- A removable 20 litre spray tank rests on four of these, and they also keep it from bouncing out.
- Below: a flat metal top, 30 mm wide and 2 mm thick, with a 16 mm hole.
- Above: the tank's flat shoulder with a ball stud over the hole. From the shoulder down, the stud has a flange 18 mm across and 2 mm thick, then an 8 mm neck, and from 8.5 mm down a 10 mm ball.
- Full tank about 220 N, shared by four; three times that on landing.
- Each should hold its stud with about 40 N and let it go by hand.
- It must stay in the metal when the tank is lifted.
- Pesticide, fertiliser, sun. 4,000 a year.

One piece of rubber can be cushion, button and snap socket together, so nothing has to be screwed or glued. EPDM stands sun and water-based sprays, and compression moulding suits a small solid piece with undercuts that stretch off the tool.

The cushion is 26 × 24 mm and 4.8 mm high, which stays on the 30 mm top. A recess takes the stud's flange, so the shoulder lies flat on the rubber round it. That leaves about 300 mm². A quarter of 220 N presses with 0.18 MPa, and a hard landing with 0.55 MPa.

Below, a 16 mm collar fills the hole, and a barb 17.4 mm across catches under the 2 mm metal. The socket narrows to an 8 mm throat, through which the 10 mm ball must squeeze. I estimate 40 N for that; rubber hardness will shift it, so it has to be measured.

The model, in build123d:

```python
"""Seat pad. A flat pad whose barbed collar buttons into the metal top. z = 0 is the metal's upper face; the tank's shoulder lies at z = PAD_H"""

from build123d import *

BOX_WALL = 2
PAD_L = 26
PAD_W = 24
PAD_H = 4.8
PAD_HOLE = 16
BALL_NECK = 8
STUD_FLANGE = (18, 2)


def outline(points, radius=0, plane=Plane.XY):
    """A polygon with rounded corners."""
    with BuildSketch(plane) as sketch:
        with BuildLine():
            Polyline(*[tuple(p)[:2] for p in points], close=True)
        make_face()
        if radius:
            fillet(sketch.vertices(), radius)
    face = sketch.sketch.face()
    return face if face.normal_at().dot(plane.z_dir) > 0 else -face


def half_section(points):
    """(radius, z) corners of a round piece."""
    return outline(points, plane=Plane.XZ)


def seat_pad_socket():
    """The room for the tank's stud; its neck holds the ball with about 40 N."""
    neck, flange, ledge = BALL_NECK / 2, STUD_FLANGE[0] / 2 + 0.3, PAD_H - STUD_FLANGE[1]
    return turned([(0, PAD_H), (flange + 0.2, PAD_H), (flange, ledge), (PAD_HOLE / 2 - 0.5, ledge), (neck + 2, 0.5 - BOX_WALL), (neck, -BOX_WALL - 1.4), (neck, -BOX_WALL - 2), (0, -BOX_WALL - 2)])


def turned(points):
    with BuildPart() as part:
        revolve(half_section(points), Axis.Z)
    return part.part


r = PAD_HOLE / 2
with BuildPart() as part:
    with BuildSketch():
        RectangleRounded(PAD_L, PAD_W, 4)
    extrude(amount=PAD_H, taper=3)
    revolve(half_section([(0, 0), (r, 0), (r, -BOX_WALL), (r + 0.7, -BOX_WALL - 0.2), (r - 0.3, -BOX_WALL - 2), (0, -BOX_WALL - 2)]), Axis.Z)
    add(seat_pad_socket(), mode=Mode.SUBTRACT)

result = part.part
```
